- Links the two stages of a planetary reducer in a robot's elbow: it carries the first stage's planets and turns the second stage's sun.
- Datum: the reducer's axis.
- The sun has 21 teeth of module 1.25, 25° pressure angle. Its end, 6.2 mm long, stands free for this part to grip.
- Four planets run on 10 mm pins on a 57.5 mm circle. The pins stand on one side and are held by this part alone.
- Axial room between the two sets of planets: 6.4 mm.
- Both stages turn inside one ring gear, 86.7 mm across its tooth tips.
- Torque: 125 N m rated, 181 peak, both ways, at about 6 rpm.
- Greased and closed. 10 a year.

There are only 6.4 mm between the planets, so the carrier has to be a flat disc. Mine is 6 mm thick, with 0.2 mm free on each side, and 76 mm across, 5 mm clear of the ring gear all round.

It needs no key or bolts to hold the sun. I broach the sun's own tooth form into the middle, and the disc slides over its free end. At peak, 181 N m on a 13.1 mm radius is 13.8 kN. Spread over 21 teeth, 1.93 mm thick and 6 long, that is 57 MPa in shear; if only a third carry, about 170. That suits 42CrMo4, which can still be broached.

The pins are pressed into holes reamed 0.03 mm under 10. Each takes up to 1.6 kN at peak. Outside each hole remain 4.2 mm of steel, and 9 between it and the teeth. The disc is milled and reamed in one piece.

The part in FreeCAD (millimetres):

```python
"""Elbow spider."""

import math
import FreeCAD as App
import Part
from FreeCAD import Vector

SIDES = (-1, 1)  # left, right
Z = Vector(0, 0, 1)


def circle_of(d, count, start=0):
    """Points on a pitch circle."""
    angles = [math.radians(start + 360 * k / count) for k in range(count)]
    return [Vector(d / 2 * math.cos(a), d / 2 * math.sin(a), 0) for a in angles]


class Gear:
    """Involute spur teeth; each is thinned by a share of the module."""

    def __init__(self, module, teeth, pressure=25, thinning=0.02):
        self.module = module
        self.teeth = teeth
        self.pressure = pressure
        self.r = module * teeth / 2
        self.backlash = thinning * module


PIN_FIT = 0.03
RING_ADDENDUM = 0.8  # modules; the teeth of ring gears are shortened to clear their planets

SPIDER_T = 6
SPIDER_D = 76
SUN = Gear(1.25, 21, thinning=0.03)
PLANET = Gear(1.25, 25, thinning=0.03)
BUSH_BORE = 10


def flank(gear, r, side, half_at_pitch):
    """The point at radius r on the involute that bounds a gap of an outer gear, or a tooth of an inner one."""
    pressure = math.radians(gear.pressure)
    roll = math.acos(min(gear.r * math.cos(pressure) / r, 1))
    half = half_at_pitch + math.tan(roll) - roll - math.tan(pressure) + pressure
    return Vector(r * math.cos(half), side * r * math.sin(half), 0)


def inner_teeth(gear):
    """The opening of a ring gear; a gap points along x."""
    tip = gear.r - RING_ADDENDUM * gear.module
    root = gear.r + 1.2 * gear.module
    half = math.pi / gear.teeth / 2 - gear.backlash / gear.r / 2
    pitch = 360 / gear.teeth
    rising, falling = [[flank(gear, r, side, half) for r in (tip, gear.r, root)] for side in SIDES]
    tooth = [
        Part.Arc(*rising[::-1]).toShape(),
        Part.LineSegment(rising[0], falling[0]).toShape(),
        Part.Arc(*falling).toShape(),
        Part.LineSegment(falling[-1], App.Rotation(Z, pitch).multVec(rising[-1])).toShape(),
    ]
    edges = [edge.rotated(Vector(0, 0, 0), Z, (k + 0.5) * pitch) for k in range(gear.teeth) for edge in tooth]
    return Part.Face(Part.Wire(edges))


def spider_blank():
    blank = Part.makeCylinder(SPIDER_D / 2, SPIDER_T)
    pins = circle_of(2 * (SUN.r + PLANET.r), 4)
    return blank.cut([Part.makeCylinder((BUSH_BORE - PIN_FIT) / 2, SPIDER_T + 2, p - Z) for p in pins])


def make_elbow_spider():
    opening = inner_teeth(SUN)
    opening.translate(Vector(0, 0, -1))
    return spider_blank().cut(opening.extrude(Vector(0, 0, SPIDER_T + 2)))


result = make_elbow_spider()
Part.show(result)
```
